This disc turns a cleaning pad on a suction robot and lets the suction air through. Heights are from the glass, radii from the disc's axis.

- Drive: a six-lobed steel hub, 6.5 mm long, lobe tips at radius 7.4 and roots at 5.7, flush with the disc's upper face at 18. The 8 mm shaft in it ends at 10.7; an M3 screw enters it from the glass side.
- Seal: a rubber lip runs on the upper face at radius 41. Air ports above reach out to radius 31.5.
- Pad ring: a ledge at 7.5 outside radius 50.5. Twelve pointed teeth, 2.4 wide and 30 degrees apart, rise from it to 11.4 at radii 50.7 to 52. Four spring hooks at height 14.4 reach in to radius 54.3.

The user pushes the ring on without looking. Torque is 1 N m, 2 when blocked, both ways, in water. 120,000 a year.

The lip needs a smooth, slippery running face that doesn't swell in water, and the hooks need a tough edge. Moulded acetal gives both.

The plate is 2 mm thick. Inside the lip it has six windows, from radius 13 to 31, between six spokes backed by 1.6 mm ribs that run from hub to skirt.

The skirt, 1.5 mm thick, stands on the ring's ledge, where suction presses it tight. Its radius of 54.1 passes the hooks freely. Only the rim, at 54.95, spreads them, and it catches by 0.65 mm.

Sixty pointed teeth face the ring's twelve, so the ring never has to turn more than 3 degrees to fall into line. The teeth meet about 3.6 mm before the disc seats; the hooks spread only over the last 3 mm.

The steel hub is pressed in 0.04 mm tight, so its lobes carry the torque without play.

The model, in CadQuery:

```python
"""Drive disc. Its skirt passes the ring's fingers freely; a ramp spreads them over the last 3 mm."""

from math import acos, atan2, cos, hypot, pi, radians, sin, tan
import cadquery as cq

WALL, SKIN, DRAFT = 2, 1.5, 1  # outer mouldings, inner mouldings, degrees
PLUSH = 4
LAYER_T = 0.5
RING_Z = PLUSH + 3 * LAYER_T
RING_BORE = 101
DISC_DOGS = 60
DOG_W = 2.4
DOG_POINT = 1.5
DISC_TOP, DISC_RIM, DISC_R, SKIRT_R, HUB_D, HUB_END, SPOKES = 18, 14, 54.95, 54.1, 18.4, 9, 6
LOBES, LOBE_TIP, LOBE_ROOT, LOBE_R, LOBE_L = 6, 7.4, 5.7, 1.4, 6.5  # the steel hub in the disc
SEAL_R = 33.6
SHAFT_D = 7.97
SHAFT_END = 10.7


def polar(r, angle):
    return r * cos(radians(angle)), r * sin(radians(angle))


def outline(plane, rounds, grow=0):
    """A wire that runs taut round the circles (x, y, radius), anticlockwise; a negative radius is an inside corner."""
    rounds = [(x, y, r + grow) for x, y, r in rounds]
    pairs = list(zip(rounds, rounds[1:] + rounds[:1]))
    normals = [atan2(b[1] - a[1], b[0] - a[0]) - acos((a[2] - b[2]) / hypot(b[0] - a[0], b[1] - a[1])) for a, b in pairs]
    on = lambda c, angle: (c[0] + c[2] * cos(angle), c[1] + c[2] * sin(angle))
    wire = plane.moveTo(*on(rounds[0], normals[-1]))
    for k, (a, b) in enumerate(pairs):
        sweep = (normals[k] - normals[k - 1]) % (2 * pi) - 2 * pi * (a[2] < 0)
        wire = wire.threePointArc(on(a, normals[k] - sweep / 2), on(a, normals[k]))
        if k < len(pairs) - 1:
            wire = wire.lineTo(*on(b, normals[k]))
    return wire.close()


def turned(*corners):
    """A section (radius, height) revolved about Z."""
    return cq.Workplane("XZ").polyline(corners).close().revolve(360, (0, 0, 0), (0, 1, 0))


def rod(d, z0, z1):
    return cq.Workplane("XY", origin=(0, 0, z0)).circle(d / 2).extrude(z1 - z0)


def rib(x0, x1, t, z0, z1):
    """A rib along X, t thick at z0, narrowing toward z1 by half the draft."""
    root = t / 2
    tip = root - abs(z1 - z0) * tan(radians(DRAFT / 2))
    return (
        cq.Workplane("YZ", origin=(x0, 0, 0))
        .polyline([(-root, z0), (root, z0), (tip, z1), (-tip, z1)])
        .close()
        .extrude(x1 - x0)
    )


def lobed(z0, z1, grow=0):
    """The outside of a drive hub."""
    tips = [(*polar(LOBE_TIP - LOBE_R, 360 * k / LOBES), LOBE_R) for k in range(LOBES)]
    roots = [(*polar(LOBE_ROOT + LOBE_R, 360 * (k + 0.5) / LOBES), -LOBE_R) for k in range(LOBES)]
    rounds = [corner for pair in zip(tips, roots) for corner in pair]
    return outline(cq.Workplane("XY", origin=(0, 0, z0)), rounds, grow).extrude(z1 - z0)


def hub_seat(mouth, end):
    """A drive hub is pressed into this, 0.04 tight; it has a lead-in at its mouth."""
    lead = 0.5
    return lobed(end, mouth, -0.02).union(
        turned((0, mouth), (LOBE_TIP + 0.3, mouth), (LOBE_TIP - 0.2, mouth - lead), (0, mouth - lead))
    )


def dog(r0, r1, root, tip):
    """A tooth on X: a point that turns the ring into line, and straight flanks that carry the torque."""
    half, shoulder = DOG_W / 2, tip + DOG_POINT
    r0, r1 = r0 + 0.02, r1 - 0.02
    slope = (root - tip) * tan(radians(DRAFT))
    ends = (
        cq.Workplane("XZ")
        .polyline([(r0, root), (r1, root), (r1 - slope, tip), (r0 + slope, tip)])
        .close()
        .extrude(DOG_W, both=True)
    )
    return (
        cq.Workplane("YZ", origin=(r0 - 0.02, 0, 0))
        .polyline([(-half - 0.04, root), (half + 0.04, root), (half, shoulder), (0, tip), (-half, shoulder)])
        .close()
        .extrude(r1 - r0 + 0.04)
        .edges("<Z")
        .fillet(0.3)
        .intersect(ends)
    )


def disc_room():
    """The underside of the drive disc, to the middle of its walls."""
    ledge, middle = RING_Z + WALL, DISC_TOP - WALL / 2
    return turned((0, ledge), (SKIRT_R - 0.7, ledge), (SKIRT_R - 0.7, DISC_RIM - 0.8), (DISC_R - 2.4, DISC_RIM - 0.4), (46.7, middle), (0, middle))


def around(shape, count):
    """Copies of a shape, evenly spaced about Z."""
    return cq.Workplane("XY").polarArray(0, 0, 360, count).eachpoint(lambda loc: shape.val().moved(loc), True)


ledge, plate, inside = RING_Z + WALL, DISC_TOP - WALL, SKIRT_R - SKIN
spoke = rib(HUB_D / 2 - 0.5, inside - 1, 1.6, DISC_TOP, HUB_END + 1).intersect(disc_room())

disc = turned(
    (0, DISC_TOP), (47, DISC_TOP), (DISC_R - 2, DISC_RIM), (DISC_R - 0.02, DISC_RIM), (DISC_R, DISC_RIM - 0.6), (SKIRT_R + 0.08, DISC_RIM - 2.5), (SKIRT_R, ledge), (inside, ledge),
    (inside - 0.08, DISC_RIM - 1.8), (DISC_R - 2.8, DISC_RIM - 1.8), (46.4, plate), (HUB_D / 2 + 0.1, plate), (HUB_D / 2, HUB_END + 0.5), (HUB_D / 2 - 0.5, HUB_END), (0, HUB_END),
)
for rim, radius in ((47, 3), (DISC_R - 0.02, 0.2)):
    disc = disc.edges("%CIRCLE").filter(lambda e: abs(e.radius() - rim) < 0.001).fillet(radius)

windows = cq.Workplane("XY", origin=(0, 0, plate)).circle(SEAL_R - 2.6).circle(HUB_D / 2 + 4).extrude(WALL)
for k in range(SPOKES // 2):
    bar = cq.Workplane("XY", origin=(0, 0, plate - 1)).rect(2 * SEAL_R, 6).extrude(WALL + 2)
    windows = windows.cut(bar.rotate((0, 0, 0), (0, 0, 1), 360 * k / SPOKES))
windows = windows.edges("|Z").fillet(2)

result = (
    disc.cut(windows)
    .union(around(spoke, SPOKES))
    .union(around(dog(RING_BORE / 2, inside + 0.3, DISC_RIM - 0.3, ledge + 0.1), DISC_DOGS))
    .cut(hub_seat(DISC_TOP, DISC_TOP - LOBE_L))
    .cut(rod(SHAFT_D + 0.3, SHAFT_END, DISC_TOP - LOBE_L))
    .cut(rod(3.4, HUB_END, SHAFT_END))
)
```
